A mower has two blades, 500 x 55 x 5 mm, on shafts 400 mm apart, and one motor stands 8 mm higher than the other; the blades need at least 10 mm of air between them, yet both shafts, hubs and bolts are identical. One of this part goes on each shaft, clamped with the blade between a 76 mm hub face, which a 1.5 mm sheet cup covers, and a 50 mm clamp disc. The cup's two screws sit 33 mm from the axis, one on each side of the blade, and their heads, 7.6 mm wide, stand 2.2 mm down beside the stack. The shaft's 22 mm end centres it, two 3 mm pins at 28 mm radius, 20° off the blade's long axis, pass through it and shear at about 150 N m, and 400 are needed a year for work among stones and wet grass.

Identical shafts need stacks of equal height. The spacer therefore goes under the blade on the higher motor and over it on the lower one. With 8 mm plate, the air between the blades is 8 + 8 - 5 = 11 mm. But the pins and the bolt take blade and spacer in either order: with one stack wrong only 3 mm is left, and with both wrong the blades run at one height and can strike each other. So the order must be marked beside each motor, and after every blade change, with the power off, the blades must be turned until their tips lie one over the other, and a 10 mm bar must pass between the tips before the blades run.

The part is only squeezed and pinned, so S235 will do. It is 76 mm long, to match the hub's face, and 55 mm wide, flush with the blade's sides and 1.7 mm clear of the cup's screw heads. Turned over, it still goes on the pins, but 40° askew, and on the lower motor it then rests on those heads and the blade is not clamped flat. So its sides must line up with the blade's before the bolt is tightened. Its ends follow the hub's circle.

The bore is 22.2 mm, a close fit on the shaft. The pin holes are 3.3 mm, so the spacer drops over the pins by hand during a blade change. It is laser-cut, with the holes drilled in a jig. At this size it can be tumbled, which takes the burrs off both clamping faces before zinc plating.

The part in FreeCAD (millimetres):

```python
"""Blade spacer."""

import math
import FreeCAD as App
import Part
from FreeCAD import Vector

UP = Vector(0, 0, 1)


def polar(r, angle, z=0):
    return Vector(r * math.cos(math.radians(angle)), r * math.sin(math.radians(angle)), z)


def ring_of(r, count, first, z=0):
    return [polar(r, first + 360 / count * k, z) for k in range(count)]


def hole(at, along, d, depth):
    """A drilled hole; depth is that of its full diameter."""
    return Part.makeCylinder(d / 2, depth + 0.5, at - along * 0.5, along)


BLADE = (500, 55, 5)
BLADE_SPACER = (76, 8)
HUB_BORE = 22
SHEAR_PIN = 3
DRIVE_PINS = ring_of(28, 2, 70)

PILOT_HOLE = HUB_BORE + 0.2
BLADE_SPACER_HOLES = [hole(p, UP, SHEAR_PIN + 0.3, BLADE_SPACER[1] + 1) for p in DRIVE_PINS]


def blade_outline(long=BLADE[0]):
    r = long / 2
    x = BLADE[1] / 2
    y = math.sqrt(r**2 - x**2)
    edges = [
        Part.LineSegment(Vector(x, -y, 0), Vector(x, y, 0)).toShape(),
        Part.Arc(Vector(x, y, 0), Vector(0, r, 0), Vector(-x, y, 0)).toShape(),
        Part.LineSegment(Vector(-x, y, 0), Vector(-x, -y, 0)).toShape(),
        Part.Arc(Vector(-x, -y, 0), Vector(0, -r, 0), Vector(x, -y, 0)).toShape(),
    ]
    return Part.Face(Part.Wire(edges))


outline = blade_outline(BLADE_SPACER[0])
t = BLADE_SPACER[1]

plate = outline.extrude(UP * t)
plate = plate.cut(hole(Vector(0, 0, 0), UP, PILOT_HOLE, t + 1))
for h in BLADE_SPACER_HOLES:
    plate = plate.cut(h)

result = plate
Part.show(result)
```
